Until a fibre-optic plug is used, its polished ferrule tip must be kept free of dust and must not be touched by whatever covers it. The ferrule is 1.249 mm across and stands 1.8 mm out of the plug's nose face, in a 3.1 mm bore that is 3.4 mm deep; 3.15 mm behind the face it enters a 2 mm metal barrel. The cover is pushed on and pulled off with the fingers, beside another plug 6.25 mm away, and must be of a V-0 plastic; output is a million a year.

A cover that slides tightly over a ferrule traps air and pushes itself off again. This cap therefore grips with three flats, set on a 1.16 mm circle. Each presses about 0.045 mm into its own plastic against the 1.249 mm ferrule, and air escapes through the spaces between them.

Soft LDPE, in a V-0 grade, gives way without scratching the ceramic. A long conical lead-in, 1.55 mm at the mouth, finds the ferrule. The stem, 3 mm tapering to 2.9 mm, fits the nose bore and ends at the barrel's face. That leaves 0.4 mm between the tip and the floor of the hole.

The head is 4.2 mm across for the fingers and flares down to the stem. The cap is injection moulded in a plain two-plate mould that parts at the head's rim, with the hole open at one end only.

CAD program (CadQuery, mm):

```python
"""Dust cap."""

import math

import cadquery as cq

FERRULE_FREE = 4.95
CATCH, TIP_TO_CATCH = 8.6, 10.4
TIP = CATCH - TIP_TO_CATCH
PLAY = 0.05
EDGE_R = 0.3
LEAD = 0.15
BARREL_X = TIP + FERRULE_FREE
CAP_D, CAP_HEAD_D, CAP_OUT, CAP_RIM, CAP_FLARE = 3, 4.2, 4, 0.9, 0.9
CAP_BORE = 1.4
CAP_GRIP = 1.16
CAP_GRIP_END = 1
CAP_CLEAR = 0.4


def turned(points):
    """A round boss or bore on the plug's axis, from its (x, radius) profile."""
    return cq.Workplane("XY").polyline(points).close().revolve(360, (0, 0, 0), (1, 0, 0))


rim, floor = CAP_RIM - CAP_OUT, TIP - CAP_CLEAR
cap = turned(
    [
        (-CAP_OUT, 0),
        (-CAP_OUT, CAP_HEAD_D / 2),
        (rim, CAP_HEAD_D / 2),
        (rim + CAP_FLARE, CAP_D / 2),
        (BARREL_X, CAP_D / 2 - PLAY),
        (BARREL_X, 0),
    ]
)
cap = cap.faces("<X").edges().fillet(EDGE_R)

# Three flats grip the ferrule behind a long lead-in, and the air leaves between them
depth = BARREL_X - floor
flats = (
    cq.Workplane("YZ", origin=(floor, 0, 0))
    .polygon(3, CAP_GRIP / math.cos(math.pi / 3))
    .extrude(depth)
)
bore = (
    cq.Workplane("YZ", origin=(floor, 0, 0))
    .circle(CAP_BORE / 2)
    .extrude(depth)
    .intersect(flats)
)
lead_in = turned(
    [
        (CAP_GRIP_END, 0),
        (CAP_GRIP_END, (CAP_GRIP - PLAY) / 2),
        (BARREL_X, (CAP_BORE + LEAD) / 2),
        (BARREL_X, 0),
    ]
)

result = cap.cut(bore).cut(lead_in)
```
